- Anchors a robot's internal cable harness beside a joint, so that the twist stays between two such anchors.
- Seat: a flat machined pad, at least 32 × 20 mm with 7 mm corner radii. At two of the three places an opening in the casting cuts it off below about y = 6. Datum: the middle of one long edge, y pointing across the pad.
- Threads in the pad: M3 at x = ±7, y = 11.5. At some places a third at x = 0, y = 11.5 takes an earth lug.
- The harness is 9 to 13 mm thick and runs parallel to x. A cable tie up to 5 mm wide must hold it 40 to 45 mm from the pad's face: above it at the whole pad, below it at the two openings.
- A fitter may tug at it with 20 N while threading cables.
- Oil mist inside the arm.
- 6,000 a year, three in each robot.

This is a small angle: a foot on the pad and an upright that holds the tie at the right distance. Turned over, the same bracket hangs its upright through an opening. Laser cutting and one fold make it from 1.5 mm DC01 without any tooling, and zinc plating protects it from the mist.

The foot is 24 × 15 mm, which stays on the whole pad, corners included; at an opening its heel reaches past the edge, so that the upright clears the casting. It has three 3.4 mm holes in a row, so the same bracket serves with or without the earth lug.

The upright is 45 mm high. Near its top an 8 × 3 mm slot leaves a bar 5 mm high. The tie goes through the slot, round the bar and round the harness, and cannot slide off. The bar's middle is 42.5 mm above the pad, or 41 mm below its face when the bracket hangs.

A 20 N tug there bends the upright at the fold with 20 × 41 = 820 N·mm. On a section of 24 × 1.5 mm that is 91 MPa, below the steel's yield of at least 140.

CAD program (CadQuery, mm):

```python
"""Long cable bracket.

The foot lies on z = 0. y = 0 is the heel, 1.5 mm in from the pad's long edge, so y = 10 here is y = 11.5 on the pad.
"""

import cadquery as cq

CLEARANCE = {3: 3.4, 4: 4.5, 5: 5.5, 6: 6.6, 8: 9}
BRACKET_SHEET = 1.5
BRACKET_WIDE = 24
BRACKET_FOOT = 15
BRACKET_HOLES = [(-7, 10), (7, 10)]
LONG = 45
BRACKET_EARTH = (0, 10)
TIE_SLOT, TIE_BAR = (8, 3), 5
high = LONG

t = BRACKET_SHEET
angle = (
    cq.Workplane("YZ")
    .polyline([(0, 0), (BRACKET_FOOT, 0), (BRACKET_FOOT, t), (t, t), (t, high), (0, high)])
    .close()
    .extrude(BRACKET_WIDE / 2, both=True)
    .edges(cq.selectors.NearestToPointSelector((0, 0, 0)))
    .fillet(2 * t)
    .edges(cq.selectors.NearestToPointSelector((0, t, t)))
    .fillet(t)
)
holes = (
    cq.Workplane("XY")
    .pushPoints([*BRACKET_HOLES, BRACKET_EARTH])
    .circle(CLEARANCE[3] / 2)
    .extrude(t, both=True)
)
slot = (
    cq.Workplane("XZ")
    .center(0, high - TIE_BAR - TIE_SLOT[1] / 2)
    .slot2D(*TIE_SLOT)
    .extrude(t, both=True)
)
piece = angle.cut(holes).cut(slot)

result = piece
```
